We need the cover for the control box on top of a vehicle winch, 10,000 a year. Heights are from the underside of its steel base, depths from the box's middle, rear positive. Inside stands a 450 A contactor, 76 wide and 60 deep, centred at -8, with studs up to 62. Four 10 mm cables leave through the base's rear flange at height 14, 10 and 30 either side of the middle, in grommets 18 across; an earth wire leaves at height 29. They are wired before the cover goes on. M4 nuts sit in the base's side tabs (49.9 from the middle, depth 67, height 12) and rear flange (depth 80.9, 20 either side, height 29.5). A remote socket, flange 54, body 24.4, four M3 screws on a 42 mm circle, faces forward, 52 degrees from vertical, centred at depth -58, height 86. Stay below 150. Expect rain, mud and knocks.

A shell this size with a rounded front and a tilted socket face would take several pressings and welds in steel, and would be a bare conductor over live studs. I mould it in PC-ABS of flame class V0, with a wall of 2.5 mm nearly everywhere. Its sides lean in toward the top, so it leaves the tool upward, and shallow flutes stiffen them.

The cables are already in place, so the rear wall has a window open at the bottom edge: about 82 wide and 23.5 high for the four grommets, with a narrow part up to 35 for the earth wire. The cover then simply drops on.

The socket's 25 mm hole, its four screw holes and the four fixing holes all lie across the tool's pull. They are drilled afterwards, which saves slides in the tool. The fixing holes are 5.9, for slit steel sleeves 3 long, so that the M4 screws tighten on steel and the plastic cannot creep.

CAD program (FreeCAD, mm):

```python
"""Box cover."""

import math

import FreeCAD as App
import Part
from FreeCAD import Vector

CASE_WALL = 2.5
CASE_SIDE = [(-66, -5, 0), (85, -5, 0), (83, 52, 50), (44, 96, 45), (-54, 93, 10), (-64, 45, 80)]  # y, height, corner radius
CASE_END = [(53, -5, 0), (52, 38, 60), (42, 105, 0)]  # half width, height, corner radius
CASE_NOSE, NOSE_Y = [(-5, 47, 36.5), (20, 46, 35.5), (45, 44, 30), (65, 41, 21), (84, 36, 6)], -45  # height, half width, reach
FLUTES, FLUTE_PITCH, FLUTE_R, FLUTE_DEPTH, CASE_PANEL = 6, 19, 8, 3, (68, 34, 12, 96.5)
SOCKET_AT, SOCKET_TILT, SOCKET_BOSS_R, SOCKET_HOLE, SOCKET_PCD = (0, -58, 86), 52, 32, 25, 42
WINDOWS = [(82, 23.5), (12, 35)]
TAB_X = 49.9
TAB_Y = 67
TAB_HOLE_Z = 12
REAR_SCREW_X = 20
REAR_SCREW_Z = 29.5
LIMITER_HOLE = 5.9
BASE_REAR = 80.9

X, Y, Z = Vector(1, 0, 0), Vector(0, 1, 0), Vector(0, 0, 1)


def rod(plane, d, z0, z1):
    cylinder = Part.makeCylinder(d / 2, z1 - z0, Vector(0, 0, z0))
    cylinder.Placement = plane
    return cylinder


def ellipse(x_radius, y_radius, center, tilt=0):
    wire = Part.Wire([Part.Ellipse(Vector(0, 0, 0), x_radius, y_radius).toShape()])
    wire.Placement = App.Placement(Vector(*center), App.Rotation(X, tilt))
    return wire


def rounded(points):
    """A closed outline with the given corners (x, y, radius) filleted."""
    corners = [Vector(x, y, 0) for x, y, r in points]
    bends = []
    for k, corner in enumerate(corners):
        r = points[k][2]
        back = (corners[k - 1] - corner).normalize()
        ahead = (corners[(k + 1) % len(corners)] - corner).normalize()
        half_angle = back.getAngle(ahead) / 2
        length = r / math.tan(half_angle)
        middle = corner + (back + ahead).normalize() * (r / math.sin(half_angle) - r)
        bends.append((corner + back * length, middle, corner + ahead * length))

    edges = []
    for k, (start, middle, end) in enumerate(bends):
        if points[k][2]:
            edges.append(Part.Arc(start, middle, end).toShape())
        edges.append(Part.LineSegment(end, bends[(k + 1) % len(bends)][0]).toShape())
    return Part.Wire(edges)


def frustum(width, depth, top_width, top_depth, height):
    """A block standing centred on the XY plane, with its own size at the top."""
    block = Part.makeWedge(
        -width / 2, 0, -depth / 2, -top_depth / 2, -top_width / 2,
        width / 2, height, depth / 2, top_depth / 2, top_width / 2,
    )
    block.rotate(Vector(0, 0, 0), X, 90)
    return block


SOCKET = App.Placement(Vector(*SOCKET_AT), App.Rotation(X, SOCKET_TILT))


def case_body(wall):
    """The cover's outside (wall 0) or the room inside it, reaching below the rim."""
    side = rounded(CASE_SIDE)
    if wall:
        side = side.makeOffset2D(-wall).Wires[0]

    end = rounded([(x - wall, z, r) for x, z, r in CASE_END] + [(wall - x, z, r) for x, z, r in CASE_END[::-1]])

    half_width = CASE_END[0][0] + 1
    side = Part.Face(side)
    side.Placement = App.Placement(Vector(-half_width, 0, 0), App.Rotation(Vector(1, 1, 1), 120))  # x, y to Y, Z
    end = Part.Face(end)
    end.Placement = App.Placement(Vector(0, 2 * BASE_REAR, 0), App.Rotation(X, 90))
    body = side.extrude(X * (2 * half_width)).common(end.extrude(Y * (-4 * BASE_REAR)))
    edges = [
        e for e in body.Edges
        if abs(e.CenterOfMass.x) > 1 and e.BoundBox.ZMax > 0 and e.BoundBox.ZLength > 0.01
    ]
    body = body.makeFillet(4.5 - wall, edges)

    for s in (-1, 1):
        # the seam of each cylinder faces away from the cover
        turn = App.Rotation(Y, -1.5 * s) * App.Rotation(Z, 0 if s > 0 else 180)
        flutes = []
        for k in range(FLUTES):
            y = -3 + (k - (FLUTES - 1) / 2) * FLUTE_PITCH
            place = App.Placement(Vector(s * (CASE_END[0][0] + FLUTE_R - FLUTE_DEPTH), y, -6), turn)
            flutes.append(rod(place, 2 * (FLUTE_R + wall), 0, CASE_END[-1][1]))
        body = body.cut(flutes)

    nose = Part.makeLoft(
        [ellipse(half - wall, reach - wall, (0, NOSE_Y, z + wall / 5)) for z, half, reach in CASE_NOSE],
        True, False, False, 8,
    )
    body = body.fuse(nose)

    x, y, z = SOCKET_AT
    boss = Part.makeLoft(
        [
            ellipse(40 - wall, 34.5 - wall, (0, NOSE_Y, 15)),
            ellipse(
                SOCKET_BOSS_R - wall,
                SOCKET_BOSS_R - 1.5 * wall,
                (x, y, z - wall / math.cos(math.radians(SOCKET_TILT))),
                SOCKET_TILT,
            ),
        ],
        True, False, False, 8,
    )
    body = body.fuse(boss)

    if not wall:  # raised panel
        width, depth, y, top = CASE_PANEL
        r, height = 4, 6
        draft = height * math.tan(math.radians(10))
        long_block = frustum(width, depth - 2 * r, width - 2 * draft, depth - 2 * r, height)
        parts = [frustum(width - 2 * r, depth, width - 2 * r, depth - 2 * draft, height)]
        for k, (sx, sy) in enumerate([(1, 1), (-1, 1), (-1, -1), (1, -1)]):
            corner = Part.makeCone(r, r - draft, height, Vector(0, 0, 0), Z, 90)
            corner.Placement = App.Placement(
                Vector(sx * (width / 2 - r), sy * (depth / 2 - r), 0), App.Rotation(Z, 90 * k)
            )
            parts.append(corner)
        panel = long_block.multiFuse(parts).removeSplitter()
        panel.translate(Vector(0, y, top - height))
        body = body.fuse(panel)
    return body


def case_window():
    blocks = []
    for k, (width, height) in enumerate(WINDOWS):
        draft = 2 * (height + 1) * math.tan(math.radians(1.5))
        block = frustum(width + 2, 12 - k, width + 2 - draft, 12 - k - draft, height + 1)
        block.translate(Vector(0, BASE_REAR + 3, -1))
        blocks.append(block)
    return blocks[0].multiFuse(blocks[1:])


def cover_screws():
    """Each screw's place on the outer face of the base's tab or flange."""
    sides = [App.Placement(Vector(s * TAB_X, TAB_Y, TAB_HOLE_Z), App.Rotation(Y, 90 * s)) for s in (-1, 1)]
    return sides + [
        App.Placement(Vector(s * REAR_SCREW_X, BASE_REAR, REAR_SCREW_Z), App.Rotation(X, -90)) for s in (-1, 1)
    ]


drilled = True

cover = (
    case_body(0)
    .cut(case_body(CASE_WALL))
    .common(Part.makeBox(400, 400, 200, Vector(-200, -200, 0)))
    .cut(case_window())
)
if drilled:
    cover = cover.cut(rod(SOCKET, SOCKET_HOLE, -2 * CASE_WALL, 1))
    for k in range(4):
        angle = math.radians(45 + 90 * k)
        spot = Vector(SOCKET_PCD / 2 * math.cos(angle), SOCKET_PCD / 2 * math.sin(angle), 0)
        cover = cover.cut(rod(SOCKET * App.Placement(spot, App.Rotation()), 3.4, -CASE_WALL - 0.5, 1))
    for screw in cover_screws():
        cover = cover.cut(rod(screw, LIMITER_HOLE, -0.5, 2 * CASE_WALL))

result = cover.removeSplitter()
Part.show(result)
```
